A 365 g dancing toy never lifts its feet; they slide in and out on tables and hard floors, about once a second. Each foot stands on two of these pieces, one toward the toe and one toward the heel. The ABS sole is 2 mm thick, with its underside 1.2 mm above the floor, and may be recessed and drilled to suit. A strip 34 mm long across the foot and 6 mm wide is free for each piece. Drag should be low and even, the floor must not be scratched, and the piece must not come off in a child's hands. With four to a toy, 800,000 are needed a year.

The weight is small, 3.6 N over four pieces, so pressure is no concern. Friction and wear are, and acetal slides better than the ABS of the sole.

Each pad is a bar 32 × 5 mm, nearly the full strip, so the foot stands wide and does not tip easily over its outer edge. It is 2 mm thick: 0.8 mm sits in a recess of the sole, and 1.2 mm stands out, which keeps the sole itself off the floor. The lower edge has a 0.5 mm chamfer and the ends are rounded by 2 mm, so the pad rides over crumbs and joints instead of catching.

Two 2 mm studs, 20 mm apart, pass through the sole, and their ends are heat staked to heads 3.6 mm across. The studs also take the sideways drag, which is less than the 0.9 N that a pad carries: their 2.15 mm holes leave them 0.08 mm of play a side, and the recess leaves the bar 0.15 mm. Glue holds poorly on acetal, and screws would cost more than the pad. Studs and bar come out of a simple two-part mould with many cavities.

The model, in CadQuery:

```python
"""Sole pad."""

import cadquery as cq

LEFT = 1
RIGHT = -1
SIDES = (LEFT, RIGHT)
STAKE_HEAD = (1.8, 0.5)
SOLE_Z = 1.2
SOLE_THICK = 2
PAD_SIZE = (32, 5)
PAD_THICK = 2
PAD_BEVEL, PAD_STUD_D, PAD_STUD_X = 0.5, 2, 10

across, high = STAKE_HEAD
face = SOLE_Z + SOLE_THICK
stud_spots = [(s * PAD_STUD_X, 0) for s in SIDES]

pad = (
    cq.Workplane("XY")
    .box(*PAD_SIZE, PAD_THICK, centered=(True, True, False))
    .edges("|Z")
    .fillet(2)
    .faces("<Z")
    .chamfer(PAD_BEVEL)
)

# Studs through the sole, each with its end staked to a head
studs = (
    cq.Workplane("XY", origin=(0, 0, PAD_THICK - 0.5))
    .pushPoints(stud_spots)
    .circle(PAD_STUD_D / 2)
    .extrude(face - PAD_THICK + 0.5)
)
heads = (
    cq.Workplane("XY", origin=(0, 0, face))
    .pushPoints(stud_spots)
    .circle(across * PAD_STUD_D / 2)
    .extrude(high * PAD_STUD_D)
)

result = pad.union(studs).union(heads)
```
